Two electric cylinders level the robot's deck. Each pushes on a steel stud, 50 mm in diameter, that passes square through the hull's 12 mm front wall and is welded there. The wall alone is too thin for the stud's bending moment. Design the piece that spreads this moment into the wall.

Datum is the stud's axis at the wall's outer face. The cylinder acts 79 mm in front of it, across the stud, with peaks of 19 kN in either direction. The wall's lower edge is 78 mm below the axis, and a weld must still fit above it. In front of the wall, 30 mm are free before the cylinder's parts come close.

It sits outdoors in mud and wash water. Forty are needed a year.

Steel S235 welds to both wall and stud, so the reinforcement is a plain ring, laser-cut from 12 mm plate, the same thickness as the wall. It is powder-coated with the hull.

The moment at the wall is 19 kN x 79 mm = 1.5 kN m. A weld round the 50 mm stud alone would carry 1.5 x 10⁶ / (π x 25²) = 764 N per mm of its length. At the ring's outside diameter of 130 mm the same moment gives 1.5 x 10⁶ / (π x 65²) = 113 N/mm. That is why the diameter matters more than the thickness.

A larger ring would run out of wall: at a radius of 65 mm, 13 mm remain to the lower edge for the outer weld. The bore is 50.2 mm, so the ring slides over the stud and can be welded to it as well. Together, wall and ring hold the stud over 24 mm. The ring uses 12 of the 30 mm free in front.

CAD program (FreeCAD, mm):

```python
"""Stud doubler. A plain ring round the stud's axis; z = 0 is the wall's outer face, and z points away from the hull."""

import FreeCAD as App
import Part
from FreeCAD import Vector

HULL_END_T = 12

bore = 50.2
outside = 130
length = HULL_END_T

ring = Part.makeCylinder(outside / 2, length)
result = ring.cut(Part.makeCylinder(bore / 2, length))
Part.show(result)
```
